This console carries a robot's stop button, main switch, two fuses and charging socket, at the rear end of its upper plate.

Datum: the plate's top, on the centreline, at the rear face of the electronics cover.

- M3 nuts sit under the plate, 58 mm either side, 7 and 23 mm back. The plate ends 44 mm back and 66 mm either side.
- The cover's wall has a wire opening, 92 mm wide and 44 mm high.
- Stop button: 16 mm thread, 30 mm head, 34 mm deep with its tabs. It faces up, 17 mm back on the centreline, and takes a push of 200 N.
- Facing rearward: a rocker switch (cut-out 28.5 x 22 mm, 26 mm deep), two fuse holders (12 mm, 30 mm deep, caps 9 mm proud) and a socket (8 mm, 13 mm deep). None may stand out beyond the plate.

Leave room for wires under the button. Indoors; 10 a year.

A push of 200 N decides the form. The top is a bridge on two legs, 96 mm wide, with only 11.8 mm of metal beside the button's hole. Alone, even with rigid corners, it would see 200 × 94 / 8 / 7.9 mm³ = 300 MPa, well above the yield of 5052. So the rear wall hangs from the top's back edge as a deep web. It ends 0.5 mm above the plate and lands there under a hard push. A push test must confirm that the top keeps its shape.

The piece is laser-cut from 2 mm sheet and bent: feet, legs, then the wall. Reliefs at the corners keep wall and legs apart.

At 54 mm height the button's tabs end 20 mm above the plate, which leaves room for wires. The front is open towards the cover. The wall stands 34 mm back, so the fuse caps end 1 mm inside the plate's edge. Fuses and socket sit on one side of the button's contacts, the rocker on the other.

The part in CadQuery (millimetres):

```python
"""Switch panel. Stands on z = 0 on two legs; the stop button sits in its top, the rest in the wall that hangs from its rear edge.
The rear is toward +y; the brief's datum, at the cover's rear face, lies at y = 86."""

import cadquery as cq

SHEET = 2
BEND_R = 2
BEND = BEND_R + SHEET  # from a bend's outside corner to where the flat begins
CORNER_R = 3
M3_CLEAR = 3.4
SWITCH_PANEL_FRONT, SWITCH_PANEL_Y, SWITCH_PANEL_W, SWITCH_PANEL_H, SWITCH_PANEL_FOOT = 87, 120, 96, 54, 16
SWITCH_RELIEF, SWITCH_GAP = 1, 0.5  # at the corners, and under the rear wall
SWITCH_SCREWS = [(x, y) for x in (-58, 58) for y in (93, 109)]
STOP_Y = 103
ROCKER_AT, FUSE_AT, CHARGE_FUSE_AT, JACK_AT = (-27, 26), (28, 37), (28, 18), (12, 9)  # in the rear wall: across, and above the upper plate
STOP_D = 16
ROCKER_CUT = (28.5, 22)
FUSE_D = 12
JACK_D = 8
PANEL_PLAY = 0.2


leg, top, wall = SWITCH_PANEL_W / 2, SWITCH_PANEL_H, SWITCH_PANEL_Y  # outside faces

# top, legs and feet: one half, then mirrored
hat = (
    cq.Workplane("XZ", origin=(0, SWITCH_PANEL_FRONT, 0))
    .moveTo(0, top)
    .lineTo(leg - BEND, top)
    .tangentArcPoint((leg, top - BEND), relative=False)
    .lineTo(leg, BEND)
    .tangentArcPoint((leg + BEND_R, SHEET), relative=False)
    .lineTo(leg + SWITCH_PANEL_FOOT, SHEET)
    .lineTo(leg + SWITCH_PANEL_FOOT, 0)
    .lineTo(leg + BEND_R, 0)
    .tangentArcPoint((leg - SHEET, BEND), relative=False)
    .lineTo(leg - SHEET, top - BEND)
    .tangentArcPoint((leg - BEND, top - SHEET), relative=False)
    .lineTo(0, top - SHEET)
    .close()
    .extrude(-(SWITCH_PANEL_Y - BEND - SWITCH_RELIEF - SWITCH_PANEL_FRONT))
    .edges("|Z and >X")
    .fillet(CORNER_R)
    .mirror("YZ", union=True)
)

# rear wall, bent down from the top
rear = (
    cq.Workplane("YZ")
    .moveTo(STOP_Y, top)
    .lineTo(wall - BEND, top)
    .tangentArcPoint((wall, top - BEND), relative=False)
    .lineTo(wall, SWITCH_GAP)
    .lineTo(wall - SHEET, SWITCH_GAP)
    .lineTo(wall - SHEET, top - BEND)
    .tangentArcPoint((wall - BEND, top - SHEET), relative=False)
    .lineTo(STOP_Y, top - SHEET)
    .close()
    .extrude(SWITCH_PANEL_W / 2 - BEND - SWITCH_RELIEF, both=True)
)

wall_cuts = (
    cq.Workplane("XZ", origin=(0, SWITCH_PANEL_Y, 0))
    .pushPoints([FUSE_AT, CHARGE_FUSE_AT])
    .circle((FUSE_D + PANEL_PLAY) / 2)
    .pushPoints([JACK_AT])
    .circle((JACK_D + PANEL_PLAY) / 2)
    .pushPoints([ROCKER_AT])
    .rect(ROCKER_CUT[1], ROCKER_CUT[0] + PANEL_PLAY)
    .extrude(SHEET)
)

holes = (
    cq.Workplane("XY")
    .pushPoints([(0, STOP_Y)])
    .circle((STOP_D + PANEL_PLAY) / 2)
    .pushPoints(SWITCH_SCREWS)
    .circle(M3_CLEAR / 2)
    .extrude(SWITCH_PANEL_H)
)

result = hat.union(rear).cut(wall_cuts).cut(holes)
```
